Design the upright round housing of a workshop cyclone, 2,000 a year, which works in wood dust under 1.7 kPa of suction and carries a 30 kg fan unit. Measure heights from its lower joint face: there a V-shaped band clamps it to a cone whose lip is 522 mm across, a flat ring of 500 mm outside diameter sits on top at 564 mm, an inlet pipe (203 mm outside, 200 inside) arrives from +x, 145 mm off the axis towards +y and 147 mm up, and an upright oval duct (250 × 100 mm outside, 247 × 97 inside) leaves towards -x at 398 mm. Cable clips need 4.2 mm tapping screws at 5° and 35° (346 mm up), 57° (467 mm) and 5°, 60° and 115° (311 mm), counted anticlockwise from +x.

Strength hardly matters here: 1.7 kPa gives a hoop stress of 0.0017 × 250/1.5 = 0.3 MPa. Suction would buckle the wall long before it crushed it, but a plain shell of this size bears 0.92 × 210,000 × (1.5/250)^2.5 / (564/250) = 0.24 MPa, 140 times the suction, which leaves ample room for the openings. I take 1.5 mm DC01 so that the wall stays stiff round two large openings and welds easily.

The sheet is laser-cut, rolled to 500 mm outside and seam-welded. The inlet's opening is cut while the sheet is flat, so its edge is square to the sheet. Its bore reaches 245 mm from the axis and the wall's inside lies at 248.5 mm, so the air enters along the wall and starts to circle.

The lower edge is flanged outward to 522 mm, with a 1.5 mm inside bend. This gives the clamp band its lip without a separate ring. The oval opening matches the duct's inside, so no edge stands in the air. Six 3.3 mm pilot holes take the clip screws.

The model, in CadQuery:

```python
"""Barrel. Rolled, seam-welded and flanged; the lip's underside lies on z = 0, and the heights among the constants count from the floor, 1273 below it. The inlet's opening is cut in the flat, square to the sheet."""

import cadquery as cq

BARREL_R, BARREL_Z, BARREL_TOP = 250, 1273, 1837
SHEET = 1.5
LIP_R = 261
LIP_ROOT = 6
SPUN_CORNER = 3
INLET_D, INLET_Y, INLET_Z, INLET_END = 203, 145, 1420, 350  # spigot for 8 inch hose
DUCT_H, DUCT_W, DUCT_Z, DUCT_X = 250, 100, 1671, -297  # oval outlet, and the middle of its joint
CABLE_D = 10
CORD_D = 12
CLIP_LEG = 8
CABLE_Z, CORD_Z, CABLE_TURN = 1606, 1570, 60  # motor cable and mains cord both go round the barrel above the inlet, and the motor's cable climbs at this turn
FIRST_CLIP_TURN, CABLE_CLIP_ARC, CORD_CLIP_ARC = 5, 30, 55  # the first clips stand within 150 of where cable and cord leave the switch box
CABLE_CLIPS = [*[(FIRST_CLIP_TURN + k * CABLE_CLIP_ARC, CABLE_Z + CABLE_D / 2 + CLIP_LEG, -90) for k in range(2)], (CABLE_TURN - 3, 1740, 0)]  # turn, height and roll at the screw
CORD_CLIPS = [(FIRST_CLIP_TURN + k * CORD_CLIP_ARC, CORD_Z + CORD_D / 2 + CLIP_LEG, -90) for k in range(3)]
CLIPS = CABLE_CLIPS + CORD_CLIPS
SHEET_PILOT = 3.3  # for tapping screws 4.2


def on_wall(r, turn, z):
    """A place on an upright cylinder: z outward, y up, x anticlockwise along the wall."""
    place = cq.Location(cq.Plane(origin=(r, 0, z), xDir=(0, 1, 0), normal=(1, 0, 0)))
    return cq.Plane(cq.Location((0, 0, 0), (0, 0, 1), turn) * place)


root, inside = LIP_ROOT, BARREL_R - SHEET

# the bore of a ring faces the axis, so the sheet thickens inward
skin = (
    cq.Workplane("XY", origin=(0, 0, root))
    .circle(LIP_R)
    .circle(BARREL_R)
    .extrude(BARREL_TOP - BARREL_Z - root)
    .faces("%CYLINDER")
    .faces(cq.selectors.AreaNthSelector(0))
    .val()
)
mouth = (
    cq.Workplane("YZ", origin=(0, INLET_Y, INLET_Z - BARREL_Z))
    .circle(INLET_D / 2 - SHEET)
    .extrude(INLET_END)
)
wall = skin.cut(mouth.val()).Faces()[0].thicken(SHEET)

lip = (
    cq.Workplane("XZ")
    .moveTo(LIP_R, 0)
    .lineTo(inside + SPUN_CORNER, 0)
    .tangentArcPoint((inside, SPUN_CORNER), relative=False)
    .lineTo(inside, root)
    .lineTo(BARREL_R, root)
    .lineTo(BARREL_R, SPUN_CORNER)
    .tangentArcPoint((inside + SPUN_CORNER, SHEET), relative=False)
    .lineTo(LIP_R, SHEET)
    .close()
    .revolve(360, (0, 0, 0), (0, 1, 0))
)

outlet = (
    cq.Workplane("YZ", origin=(0, 0, DUCT_Z - BARREL_Z))
    .slot2D(DUCT_H - 2 * SHEET, DUCT_W - 2 * SHEET, 90)
    .extrude(DUCT_X)
)

barrel = cq.Workplane(obj=wall).union(lip).cut(outlet)
for turn, z, _ in CLIPS:
    pilot = (
        cq.Workplane(on_wall(BARREL_R, turn, z - BARREL_Z))
        .circle(SHEET_PILOT / 2)
        .extrude(2 * SHEET, both=True)
    )
    barrel = barrel.cut(pilot)  # for the cable clips

result = barrel
```
